Two of these, one toward the front and one toward the rear, carry the liquid tank of a spraying drone. Measurements are from the middle of the part.

- The tank's flat underside rests on its middle 472 mm
- Two M6 threaded rods hang from the frame at ±274.4 mm and pass upright through the part, with a nut and an 18 mm washer below
- Load: up to 1,600 N, spread over the tank's length; this includes a 2 g landing and the force that draws the tank up against its buffers
- A sheet-metal deck with pumps is screwed underneath, by 4.2 mm tapping screws at -160, 0 and 160 mm
- Tank, deck and beams are lowered together for service
- Splashed with spray chemicals
- 400 a year

Between rods 549 mm apart, the tank's load gives 800 N × (274.4 - 118) mm = 125 N m at mid-span. I want a flat top for the plastic tank and a flat underside for the deck, so a square tube fits best.

A 6061-T6 tube, 25.4 mm square with 2.1 mm walls, has a section modulus of about 1,400 mm³. That gives 89 MPa, or about 97 with the small screw hole at mid-span, so there is ample margin.

The tube is sawn to 570 mm, which leaves 7 mm of metal beyond each rod hole. These 6.6 mm holes go through both walls, but they lie at the supports, where there is hardly any bending. For the deck, three 3.3 mm holes go through the lower wall only, so the side under the tank stays smooth. Anodising protects it from the spray.

The part in FreeCAD (millimetres):

```python
"""Tank beam."""

import math
import FreeCAD as App
import Part
from FreeCAD import Vector

HINGE_R = 353
ARMS = [22.5 + 45 * k for k in range(8)]
CLEAR = {3: 3.4, 4: 4.5, 5: 5.5, 6: 6.6}


def drilled(holes):
    """The metal that these holes take out."""
    return [Part.makeCylinder(d / 2, depth, at, along) for at, along, d, depth in holes]


def polar(radius, angle, across=0):
    """A point at a radius along the ray at that angle, and so far to its left."""
    c, s = math.cos(math.radians(angle)), math.sin(math.radians(angle))
    return radius * c - across * s, radius * s + across * c


COLLARS = (-133, -51)
FORK_BOLT_Y = 12
HANGER_X = polar(HINGE_R + COLLARS[1], ARMS[0], FORK_BOLT_Y)[0]
BEAM_SIDE, BEAM_WALL, BEAM_L, DECK_SCREW_X = 25.4, 2.1, 570, (-160, 0, 160)
BEAM_HOLES = ([(Vector(x, 0, BEAM_SIDE / 2), Vector(0, 0, -1), CLEAR[6], BEAM_SIDE) for x in (HANGER_X, -HANGER_X)]
              + [(Vector(x, 0, -BEAM_SIDE / 2), Vector(0, 0, 1), 3.3, BEAM_WALL + 1) for x in DECK_SCREW_X])
side = BEAM_SIDE
wall = BEAM_WALL
length = BEAM_L
holes = BEAM_HOLES

inner = side - 2 * wall
tube = Part.makeBox(length, side, side, Vector(-length / 2, -side / 2, -side / 2))
tube = tube.cut(Part.makeBox(length, inner, inner, Vector(-length / 2, -inner / 2, -inner / 2)))
tube = tube.cut(drilled(holes))

result = tube.removeSplitter()
Part.show(result)
```
